Motor leads run in an open pocket along the right side of a robot's forearm and cross to the wrist there. Close that pocket.

Zero is the wrist's tilt axis on the pocket's flat rim; u runs back along the beam, v upward, in mm. The rim is 9 wide. Its outer edge follows a round end of radius 43 about (0, 0) and one of radius 36 about (176, −5). They are joined below by a straight line, and above by a hollow of radius 200 about (98, 228), with a straight tangent from it to each end. M3 threads, 8 deep, lie at (−38.5, 0), (90, 23.6), (90, −37.5) and (207.5, −5).

Near the tilt axis a 7 mm lead stands 2.5 proud of the rim and moves as the wrist tilts. It must not rub.

The forearm works close to fixtures, so nothing may catch: no proud screw heads, no sharp edges. Spatter, dust and the odd knock are normal. Make 400 a year.

A flat sheet would press on the lead, and a pressed dish needs a tool that 400 pieces a year don't repay. I mill the cover from 6061-T6 plate, 8 mm thick.

Inside, a relief 4.5 mm deep leaves 2 mm of air over the lead and a 3.5 mm skin outside. The relief keeps 9 mm from the edge all round, so the cover lies on the whole width of the rim and shuts out dust.

The outline is the rim's own, so no step stands out at the side. The outer edge is rounded to 6 mm, and a fixture slides off it.

The four M3 screws sit in the middle of the land, 4.5 mm from the edge. Their heads are 3 mm high and lie in counterbores 6 mm wide and 4.5 mm deep, 1.5 mm below the flat face and about level with the rounded edge beside them. Under each head 3.5 mm of metal remains. Where the counterbores cut the rounded edge, the model has a sharp lip of about 41°. On the cover itself the mill breaks their rims by 0.3 mm, like all its open edges; the model leaves these breaks out.

The model, in FreeCAD:

```python
"""Cable cover. The origin is the brief's zero: x is u, y runs downward (it is -v), and z points out from the rim."""

import math
import FreeCAD as App
import Part
from FreeCAD import Vector

Z = Vector(0, 0, 1)
CLEAR = {3: 3.4, 4: 4.5, 5: 5.5, 6: 6.6, 8: 9, 10: 11, 12: 13.5, 14: 15.5, 16: 18}
COVER_T = 8
COVER_EDGE = 6
CABLE_COVER = (-1, [(0, 0, 43), (176, -5, 36), (98, 228, -200)], [(-38.5, 0), (90, 23.6), (90, -37.5), (207.5, -5)])
LAND = 9


def right(way):
    """The unit vector to the right of a heading in radians."""
    return Vector(math.sin(way), -math.cos(way), 0)


def outline(circles, inset=0.0):
    """A face whose edge runs anticlockwise round circles (u, v, r) like a belt; r below 0 is a hollow."""
    circles = [(Vector(u, v, 0), r - inset) for u, v, r in circles]
    runs = []
    for (a, ra), (b, rb) in zip(circles, circles[1:] + circles[:1]):
        span = b - a
        way = math.atan2(span.y, span.x) - math.asin((rb - ra) / span.Length)
        runs.append((a + right(way) * ra, b + right(way) * rb, way, b, rb))
    edges = []
    for (start, end, way, centre, r), after in zip(runs, runs[1:] + runs[:1]):
        edges.append(Part.LineSegment(start, end).toShape())
        turn = (after[2] - way) % math.copysign(2 * math.pi, r)
        middle = centre + right(way + turn / 2) * r
        edges.append(Part.Arc(end, middle, after[0]).toShape())
    return Part.Face(Part.Wire(edges))


COVER_RELIEF, COVER_SINK = 4.5, (6, 4.5)


def cover_outline(cover, inset=0.0):
    side, circles, _ = cover
    return outline([(s, side * t, r) for s, t, r in circles][::side], inset)


def cover_screws(cover):
    side, _, screws = cover
    wide, deep = COVER_SINK
    tools = []
    for s, t in screws:
        tools.append(Part.makeCylinder(CLEAR[3] / 2, COVER_T + 2, Vector(s, side * t, -1)))
        tools.append(Part.makeCylinder(wide / 2, deep + 4, Vector(s, side * t, COVER_T - deep)))
    return tools


def dished(edge, relief, screws):
    p = edge.extrude(Z * COVER_T)
    p = p.makeFillet(COVER_EDGE, [e for e in p.Edges if e.CenterOfMass.z > COVER_T - 1e-4])
    p = p.cut(relief.extrude(Z * COVER_RELIEF))
    return p.cut(screws)


cover = CABLE_COVER

result = dished(cover_outline(cover), cover_outline(cover, LAND), cover_screws(cover))
Part.show(result)
```
